- Closes the back of a crossbeam beside a 3 kW servo motor, lets the motor's heat out and keeps fingers out.
- Datum: the inner face of the crossbeam's end cap, and the underside of its floor.
- The opening runs from the end cap to a steel wall that begins at 458. The wall has M8 threads at 481, at heights of 30 and 109.
- Below, the panel lies against the floor's edge, which is 16 high. Above, a cover's lower edge hangs at 138.
- The motor's body lies between 294 and 502, at heights of 20 to 150, and 24 inside the panel. The space from its tail to the end cap holds cables and push buttons.
- Service reaches the motor through this opening.
- No load but handling. The crossbeam moves at up to 667 mm/s.
- Workshop air; hands pass near the edges.
- 100 a year.

A flat plate does this job, so I laser-cut it from 2 mm DC01, break its edges by 0.3 for the hands that pass, and powder-coat it.

It measures 503 x 140. It reaches from the end cap to 45 past the start of the wall. It hangs 3 below the floor, which hides the joint, and stops 1 under the cover.

The 24 slots, in three columns of eight, open onto the motor's tail and the free space behind it. They span heights of 33 to 130, so cool air can enter low and warm air leave high without a fan. Each slot is 46 x 6, which gives about 64 cm² in all. At 6 wide they keep a finger out.

Two M8 screws hold it at the wall end, and the floor's edge backs the panel along its foot. With these alone, a pull of 10 N beside the end cap would bend the 458 of free sheet out by at least 16, which lets fingers in, and the panel could slap on the floor's edge as the crossbeam starts and stops. So an M6 x 12 button screw, in a hole 6.6 across, holds the foot 20 from the end cap and at a height of 8. The same pull at the upper corner, 129 above this screw, then twists the sheet by about 0.025 rad, which opens some 3 there: too little for a finger. I ask the floor's designer for an M6 thread in the edge at that place, 13 deep. Service takes out three screws to reach the motor.

CAD program (CadQuery, mm):

```python
"""Vent panel, in the crossbeam's coordinates.

y = -1738 is the end cap's inner face, z = 0 the floor's underside, and x = 317 the panel's inner face.
"""

import cadquery as cq

CLEAR = {4: 4.5, 5: 5.5, 6: 6.6, 8: 9, 10: 11, 12: 13.5, 16: 17.5}
SHEET = 2
SHEET_BREAK = 0.3
BEAM_W = 319
BEAM_Y = 1740
BEAM_BACK = BEAM_W - SHEET
BEAM_COVER = [(BEAM_W, 138), (BEAM_W, 183), (215, 262), (97, 262), (0, 183)]
VENT_Y, VENT_Z, VENT_SIZE, VENT_PANEL_END = (-1583, -1511, -1439), range(36, 130, 13), (46, 6), -1235
VENT_SCREW_D = 8
VENT_SCREWS = [(-1257, 30), (-1257, 109)]
FOOT_SCREW_D = 6
FOOT_SCREW = (-1718, 8)  # into the floor's edge, so that the end by the end cap can't spring out


def spots(xs, ys):
    return [(x, y) for x in xs for y in ys]


vents = (
    cq.Workplane("YZ", origin=(BEAM_BACK, 0, 0))
    .pushPoints(spots(VENT_Y, VENT_Z))
    .slot2D(*VENT_SIZE)
    .extrude(SHEET)
)

# The sheet's outline and vents are broken on both sides; the screw holes stay sharp.
result = (
    cq.Workplane("YZ", origin=(BEAM_BACK, SHEET - BEAM_Y, -3))
    .box(VENT_PANEL_END - (SHEET - BEAM_Y), BEAM_COVER[0][1] - 1 + 3, SHEET, centered=False)
    .cut(vents)
    .faces("|X")
    .edges()
    .chamfer(SHEET_BREAK)
    .copyWorkplane(cq.Workplane("YZ", origin=(BEAM_W, 0, 0)))
    .pushPoints(VENT_SCREWS)
    .hole(CLEAR[VENT_SCREW_D])
    .pushPoints([FOOT_SCREW])
    .hole(CLEAR[FOOT_SCREW_D])
)
```
